Where a robot's upper arm is bolted into its shoulder housing, a ring of screws lies open to dust and water jets, and this piece has to cover it, yet come away by hand for service. Measured from the housing's lip, a flat ring from 181 to 186 mm in diameter, the sixteen M6 heads on a 165 mm circle end 1 mm below; the arm rises through the middle with a collar that tapers from 152 mm, 1 mm below the lip, to 144 mm, 5 mm above it, and beyond that the tube is about 145 mm across. The piece can pass over the arm's far end, which is 142 mm wide, the two neighbours don't move against each other, and 500 are needed a year.

It must seal on two faces and still come off without tools, which suits a stretched ring of nitrile rubber, pressed in a mould. The section is a cone that leads from the lip up to the tube and sheds water.

Its upper end is moulded to about 142.5 mm, so on the 145 mm tube it is stretched by roughly 1.4 mm all round and grips over a length of 5 mm. The foot is 184 mm across, just inside the lip's edge. Its underside slopes to 0.4 mm below the lip's level, so the outer edge is pressed on the metal first.

The inside runs as a cone from 170 mm at the lip to the grip, and clears both the screw heads and the arm's collar.

The part in build123d (millimetres):

```python
"""Root cover."""

import math
from build123d import *

ROOT_COVER = ((92, -0.4), (92, 2), (76, 15), (71.1, 15), (71.3, 10), (85, 0))  # from the J2 housing's lip


def broken(corners):
    """An outline of (r, z) corners; a third number chamfers that corner."""
    out = []
    for before, here, after in zip(corners[-1:] + corners[:-1], corners, corners[1:] + corners[:1]):
        for r, z, *_ in (before, after) if len(here) > 2 else ():
            share = here[2] / math.dist((r, z), here[:2])
            out.append((here[0] + (r - here[0]) * share, here[1] + (z - here[1]) * share))
        if len(here) == 2:
            out.append(here)
    return out


def section(corners):
    """The half section of a round piece, to revolve about z."""
    with BuildSketch(Plane.XZ) as sketch:
        with BuildLine():
            Polyline(broken(list(corners)), close=True)
        make_face()
    return sketch.sketch


with BuildPart() as cover:
    revolve(section(ROOT_COVER), Axis.Z)

result = cover.part
```
